- Holds down the battery of a stair-climbing robot, and comes off to change the pack.
- Battery: 2.4 kg, 124 mm across the robot and 76 mm along it. It stands 32 mm out of a flat tray, in a window with 1 mm of play all round.
- A 5 mm foam pad goes between battery and strap, and should be squeezed by about 30 %.
- Plugs on the battery's top leave free the middle from 35 mm on one side to 31 mm on the other, measured across the robot.
- Tray: M3 threads on the battery's middle line, 48.5 mm to each side along the robot. In line with these threads, other units stand 57 and 63 mm from the middle; to one side, another begins 30 mm across from that line.
- Load: bumps of five times the pack's weight, 118 N upward.
- Closed, dry space; 50 a year.

A hat-shaped strip spans the pack and stands on the tray with two feet, so two screws release it. At 50 a year it is laser cut and bent from 2 mm 5052-H32, with no tool of its own. The feet are bent first.

The top's underside is 35.5 mm above the tray. This leaves 3.5 mm over the battery, the height of the 5 mm pad squeezed by 30 %. The legs are 77 mm apart inside, half a millimetre off the pack on each side.

At 30 mm wide the strap passes between the plugs with room for fingers. As a plain beam, its top sees 118 N × 77 mm / 8 = 1.1 N m on 20 mm³, or 57 MPa, well below the sheet's yield.

The feet reach 54 mm from the middle, short of the units in line with them, and have 3.4 mm holes for the M3 screws.

CAD program (CadQuery, mm):

```python
"""Battery strap. z = 0 stands on the electronics tray."""

import cadquery as cq

HULL_LOW = 29
PAN_T = 3
PLATE_TOP = 150
PAN_IN = HULL_LOW + PAN_T
SHEET_T = 2
BATTERY = (124, 76, 145)
PAD_T = 5
STRAP_GAP = 3.5
CRADLE_PLAY = 0.5
BATTERY_Z = PAN_IN + SHEET_T + PAD_T
BATTERY_TOP = BATTERY_Z + BATTERY[2]
TRAY_TOP = PLATE_TOP + SHEET_T
STRAP_W, STRAP_FOOT, STRAP_SCREW_Y = 30, 54, 48.5
CLEAR = {3: 3.4, 4: 4.5, 5: 5.5, 6: 6.6}

y, top = BATTERY[1] / 2 + CRADLE_PLAY, BATTERY_TOP + STRAP_GAP - TRAY_TOP
y_out, top_out = y + SHEET_T, top + SHEET_T

strap = (
    cq.Workplane("YZ")
    .polyline([
        (-STRAP_FOOT, 0), (-y, 0), (-y, top), (y, top), (y, 0), (STRAP_FOOT, 0),
        (STRAP_FOOT, SHEET_T), (y_out, SHEET_T), (y_out, top_out),
        (-y_out, top_out), (-y_out, SHEET_T), (-STRAP_FOOT, SHEET_T),
    ])
    .close()
    .extrude(STRAP_W / 2, both=True)
)

# each inside radius is SHEET_T
for side in (-1, 1):
    for py, pz, radius in [
        (y_out, SHEET_T, SHEET_T),
        (y, 0, 2 * SHEET_T),
        (y, top, SHEET_T),
        (y_out, top_out, 2 * SHEET_T),
    ]:
        bend = cq.selectors.NearestToPointSelector((0, side * py, pz))
        strap = strap.edges("|X").edges(bend).fillet(radius)

strap = (
    strap.copyWorkplane(cq.Workplane("XY", origin=(0, 0, SHEET_T)))
    .pushPoints([(0, -STRAP_SCREW_Y), (0, STRAP_SCREW_Y)])
    .hole(CLEAR[3])
)

result = strap
```
